- The hinge pin for every leg joint of a lunar lander: 16 a year, all alike.
- It must suit two joints. One has two 8 mm cheeks, 22 mm apart. The other is a fork 37.4 mm wide with a 21.4 mm slot.
- Holes in cheeks and forks: 16.25 mm. The part between them is 21 mm wide (18 at one lightly loaded joint), with a bore of 16.02 to 16.04 mm.
- Load: 8 kN across the pin, from the middle part to both sides, while the leg crushes at touchdown.
- Motion: about 16 degrees, once.
- It is put in from one side and must not work out at launch. It should come out again with simple tools.
- Vacuum, dust, cold.

Bending decides the size. The cheeks support the pin 30 mm apart and the middle part loads 21 mm of it, so 8 kN gives 39 N m. On a 16 mm pin that is 39,000 / 399 = 98 MPa, about half the yield of 304. Shear is only 20 MPa. Stainless needs no coating that could wear off in the bore.

I turn it to 15.96 mm, which slides in the tightest bore. A 24 mm head, 3 mm thick, stops one end. At the other a 12 mm groove takes an E-clip, which pulls off with pliers.

From head to groove is 38.6 mm: 0.6 more than the cheeks measure over all, and 1.2 more than the fork. So one length serves both joints. The groove lies outside the loaded span. The tip is chamfered for entry.

The model, in CadQuery:

```python
"""Leg pin."""

import cadquery as cq

PIN_D = 16
FORK_W = 37.4
PIN_GRIP = FORK_W + 1.2

diameter = PIN_D
head = 24
grip = PIN_GRIP
groove = 12
clip = 1.3

r, end = diameter / 2 - 0.02, -grip - clip - 0.05
result = (
    cq.Workplane("XZ")
    .polyline([
        (0, 3), (head / 2, 3), (head / 2, 0), (r, 0), (r, -grip), (groove / 2, -grip),
        (groove / 2, end), (r, end), (r, end - 3), (0, end - 3),
    ])
    .close()
    .revolve(360, (0, 0, 0), (0, 1, 0))
    .faces(">Z").edges().chamfer(0.5)
    .faces("<Z").edges().chamfer(0.8)
)
```
